We need 20,000 a year of the middle layer of a servo's case, which joins an upper and a lower moulding over a height of 29.7 mm and carries away up to 9 W from the drive inside. From the centre of its lower face, with x toward the cable end, the motor is an upright can of 24.4 mm at x = −15.45, and four 2.5 mm screws run the full height at x = ±29.6, y = ±11.7. Each moulding enters by 0.8 mm with a spigot of 63.76 × 27.96 mm and squeezes a seal on the end face round it, a rubber grommet needs an opening 6.2 mm wide and 3.5 mm high at the bottom of the cable end, and the whole must pass a 67 × 31 mm opening in dust and splashes.

Heat and a constant section decide this part. Aluminium 6063-T6 spreads the motor's heat over the whole outside, and an extrusion gives straight walls without draft, so the bond round the motor stays equally thin from end to end.

The outside is 65.8 × 30 mm with 1.8 mm walls. A cradle of 24.8 mm bore leaves 0.2 mm round the can for a heat-conducting adhesive. It wraps about three quarters of the motor and merges with both long walls, which gives the heat a short way out.

The screws run in 3 mm channels that open into the hollows through 1.8 mm slots, so the die needs no thin cores of their own. Inner corners have 0.4 mm radii for the die. After sawing, little is left to mill: a rebate 0.8 mm deep at each end, which leaves a 0.9 mm rim as the seal's seat, the grommet's notch, and 0.15 mm off the outer edges.

The model, in CadQuery:

```python
"""Middle case."""

import math
import cadquery as cq

BODY_L, BODY_W, CORNER_R = 65.8, 30, 2
CASE_Z = 5
DECK_Z = 34.7
RIM = 0.9
REBATE = 0.8
REBATE_R = 1.6
SCREW_X, SCREW_Y = 29.6, 11.7  # long screws
MOTOR_PINION, FIRST_WHEEL = (0.3, 17), (0.3, 86)  # module, count
MOTOR_X = -MOTOR_PINION[0] * (MOTOR_PINION[1] + FIRST_WHEEL[1]) / 2
CASE_H, CASE_EDGE = DECK_Z - CASE_Z, 0.15
CASE_WALL, CRADLE_D, CRADLE_WALL, CRADLE_BACK, CRADLE_MOUTH = 1.8, 24.8, 1.6, 7.5, 84
CHANNEL_D, CHANNEL_WALL, CHANNEL_MOUTH, DIE_R = 3, 1.3, 1.8, 0.4
NOTCH_W = 6.2
NOTCH_H = 3.5
CORNERS = [(i * SCREW_X, j * SCREW_Y) for i in (1, -1) for j in (-1, 1)]


def polar(radius, angle):
    return radius * math.cos(angle), radius * math.sin(angle)


def sharp(edge):
    """Whether an upright edge of the hollows is a corner, not a seam of the cradle or of a channel."""
    y = abs(edge.Center().y)
    return y > 0.01 and abs(y - SCREW_Y) > 0.01


def inset(by, radius, height):
    """A block with the outline of the case, set in on all sides."""
    return (
        cq.Workplane("XY")
        .rect(BODY_L - 2 * by, BODY_W - 2 * by)
        .extrude(height)
        .edges("|Z")
        .fillet(radius)
    )


def case_hollows():
    """The hollows of the extruded profile: they leave a cradle for the motor and four open screw channels."""
    motor = cq.Workplane("XY", origin=(MOTOR_X, 0, 0))
    mouth = [(0, 0)] + [polar(BODY_W, math.radians(180 + k * CRADLE_MOUTH / 2)) for k in (-1, 1)]
    cradle = (
        motor.circle(CRADLE_D / 2 + CRADLE_WALL).extrude(CASE_H)
        .union(motor.center(-CRADLE_BACK / 2, 0).rect(CRADLE_BACK, BODY_W).extrude(CASE_H))
        .cut(motor.circle(CRADLE_D / 2).extrude(CASE_H))
        .cut(motor.polyline(mouth).close().extrude(CASE_H))
    )
    channels = cq.Workplane("XY").pushPoints(CORNERS)
    hollows = (
        inset(CASE_WALL, CHANNEL_D / 2, CASE_H)
        .cut(cradle)
        .cut(channels.circle(CHANNEL_D / 2 + CHANNEL_WALL).extrude(CASE_H))
        .union(channels.circle(CHANNEL_D / 2).extrude(CASE_H))
    )
    for x, y in CORNERS:
        angle = math.degrees(math.atan2(-y / SCREW_Y, -x / SCREW_X))
        hollows = hollows.union(
            cq.Workplane("XY")
            .box(CHANNEL_D, CHANNEL_MOUTH, CASE_H, centered=(False, True, False))
            .rotate((0, 0, 0), (0, 0, 1), angle)
            .translate((x, y, 0))
        )
    return hollows.edges("|Z").filter(sharp).fillet(DIE_R)


case = (
    inset(0, CORNER_R, CASE_H)
    .faces("<Z or >Z")
    .edges()
    .chamfer(CASE_EDGE)
    .cut(case_hollows())
)

# A rebate at each end
rebate = inset(RIM, REBATE_R, REBATE)
case = case.cut(rebate).cut(rebate.translate((0, 0, CASE_H - REBATE)))

# Notch for the grommet
case = case.cut(
    cq.Workplane("XY", origin=(BODY_L / 2, 0, 0))
    .box(2 * CASE_WALL + 1, NOTCH_W, NOTCH_H, centered=(True, True, False))
)

result = case
```
